Inside a robot's elbow housing, the arm's cables end at a clamp, a terminal strip and an encoder distributor. This part carries all three on the flat side wall. The datum is 125 mm above the elbow axis, x forward and z up, in mm.

- Wall: two countersunk holes for M5 screws, at (78, −28) and (140, 0). The screws reach 10 mm past the wall.
- Clamp: 86 × 20, centred at (45, 0), upright, two M6 screws 66 apart. It takes the pull of the cables.
- Strip: 108 × 22, centred at (120, −49), upright, two M4 screws 98 apart.
- Distributor: 64 × 26, centred at (136, 21), level, two M4 screws 40 apart.
- A raised ring on the wall, 180 across and 7 high, surrounds the elbow axis. Stay clear of it.
- It goes in, fitted out, through a 200 × 128 opening above.
- Dry, clean air; 200 a year.

All three devices can be wired on a bench if one plate carries them, so only two screws remain to be driven, from outside the housing.

The plate is 10 mm thick because its threads are cut in the plate itself: the M5 wall screws get 10 mm, twice their diameter. It lies flat on the wall, so nuts behind it would have no room. All eight holes are tapped right through from one side.

The outline follows the holes. It turns with 7 mm radius round the clamp's screws, leaving 4 mm of metal beside each M6 thread. A hollow arc of 94 mm radius about the elbow axis keeps about 4 mm from the raised ring. Laser cutting gives this shape without tooling, and 5052 sheet needs no paint in dry air. Strip and distributor lie fully on the plate; the clamp overhangs its edge by about 3 mm, and by 7 mm at two corners, which does no harm: the lower corner reaches just over the foot of the raised ring, but passes 3 mm above the ring's top.

CAD program (CadQuery, mm):

```python
"""Junction plate, seen from inside the housing: x is forward and y is up from the brief's datum, and z = 0 lies on the wall."""

import math
import cadquery as cq

RISE = 125
CLAMP_PITCH = 66


def pair(pitch):
    return [(-pitch / 2, 0), (pitch / 2, 0)]


def shifted(spots, by):
    return [(x + by[0], y + by[1]) for x, y in spots]


def upright(spots):
    return [(y, x) for x, y in spots]


def belt(circles):
    """The outline that runs anticlockwise round circles (x, y, r) on their tangents; a negative r is hollow."""
    runs = []
    for (ax, ay, ra), (bx, by, rb) in zip(circles, circles[1:] + circles[:1]):
        way = math.atan2(by - ay, bx - ax) - math.acos((ra - rb) / math.hypot(bx - ax, by - ay))
        c, s = math.cos(way), math.sin(way)
        runs.append((way, (ax + ra * c, ay + ra * s), (bx + rb * c, by + rb * s)))
    outline = cq.Workplane("XY").moveTo(*runs[-1][2])
    for (x, y, r), (came, _, _), (goes, end, on) in zip(circles, runs[-1:] + runs, runs):
        half = came + math.copysign((math.copysign(1, r) * (goes - came)) % math.tau, r) / 2
        outline = outline.threePointArc((x + r * math.cos(half), y + r * math.sin(half)), end).lineTo(*on)
    return outline.close()


BLOCK_PITCH = 40
JUNCTION_SPOTS = [(78, -28), (140, 0)]  # x and y of the screws that hold the plate on the side wall

STRIP_PITCH = 98
STRIP_SPOTS = pair(STRIP_PITCH)
JUNCTION_T, JUNCTION_CLAMP_AT, JUNCTION_STRIP_AT, DISTRIBUTOR_AT = 10, (45, 0), (120, -49), (136, 21)

result = (
    belt([(45, -33, 7), (0, -RISE, -94), (114, -100, 6), (128, -100, 6), (164, 8, 6), (164, 34, 6), (45, 33, 7)])
    .extrude(JUNCTION_T)
    .faces(">Z").workplane(origin=(0, 0, JUNCTION_T))
    .pushPoints(JUNCTION_SPOTS).hole(5)
    .pushPoints(shifted(upright(pair(CLAMP_PITCH)), JUNCTION_CLAMP_AT)).hole(6)
    .pushPoints(shifted(upright(STRIP_SPOTS), JUNCTION_STRIP_AT) + shifted(pair(BLOCK_PITCH), DISTRIBUTOR_AT)).hole(4)
)
```
